We need the removable upper half of a clamp for round underwater units: thrusters, a winch drive and oil compensators. All are 170 mm in diameter. The lower half is fixed to the frame. Taking the unit's axis as datum, it is 20 mm wide along the axis, its parting face lies 1 mm below the axis, and it has M10 threads 22 mm deep at 108 mm each side.

The worst place is beside the winch's chain, which can pull the unit out toward your part with 9 kN. Thrusters push along their axis with 1 kN, shared by two clamps. The clamp sits in sea water and is opened on deck with a hex key. We use 34 a year.

The cap must grip a 170 mm cylinder and hold 9 kN on two screws. It is a flat profile, so it is laser-cut from 20 mm 6061-T6 plate, the width of the lower half, and its two 11 mm screw holes are then drilled edgewise in a jig.

The parting face lies 1 mm above the axis. With the lower half that leaves a 2 mm gap, so the screws close on the unit and not on metal.

The band is 15 mm thick. Each side carries 4.5 kN, and the screw stands 19 mm outside the band's middle where the band leaves the ear: 86 N m on 20 × 15² / 6 = 750 mm³ is 114 MPa, plus 15 MPa of direct pull. That is well under the alloy's yield of 240 MPa.

As the gap stays open, the band also bears all the pull that the screws are tightened to. At 30 N m, common for a stainless M10, each pulls about 15 kN, which by the same sum is 430 MPa and bends the cap for good. Tighten them with a torque wrench to 10 N m: that is about 5 kN each, enough to keep the unit seated against the 4.5 kN, and 143 MPa in the band.

The ears are 25 mm deep. At their top the band is 96.6 mm from the centreline, so a 16 mm screw head clears it by 3 mm.

The part in FreeCAD (millimetres):

```python
"""Pod cap."""

import FreeCAD as App
import Part
from FreeCAD import Vector

Y = Vector(0, 1, 0)
SIDES = (-1, 1)  # the clamp's two sides, at -x and +x
CLEAR = {3: 3.4, 4: 4.5, 5: 5.5, 6: 6.6, 8: 9, 10: 11, 12: 13.5, 16: 17.5}

THICK_T = 20
POD_D = 170
SADDLE_T = THICK_T
SADDLE_GAP = 1
SADDLE_BAND = 15
SADDLE_EAR = 25
SADDLE_SCREW = 23


def saddle_screws(d):
    return [Vector(side * (d / 2 + SADDLE_SCREW), 0, SADDLE_T / 2) for side in SIDES]


def cap_holes(d):
    length = SADDLE_GAP + SADDLE_EAR + 1
    return [Part.makeCylinder(CLEAR[10] / 2, length, p, Y) for p in saddle_screws(d)]


d = POD_D
outer_r = d / 2 + SADDLE_BAND
width = d + 2 * SADDLE_SCREW + 32

# The band, on the +y side of the gap
band = Part.makeCylinder(outer_r, SADDLE_T)
band = band.common(Part.makeBox(2 * outer_r + 2, outer_r + 1, SADDLE_T + 2, Vector(-outer_r - 1, SADDLE_GAP, -1)))

# The ears, as one bar across the band
ears = Part.makeBox(width, SADDLE_EAR, SADDLE_T, Vector(-width / 2, SADDLE_GAP, 0))

cap = band.fuse(ears).removeSplitter()
cap = cap.cut(Part.makeCylinder(d / 2, SADDLE_T + 2, Vector(0, 0, -1)))
cap = cap.cut(cap_holes(d))

result = cap.removeSplitter()
Part.show(result)
```
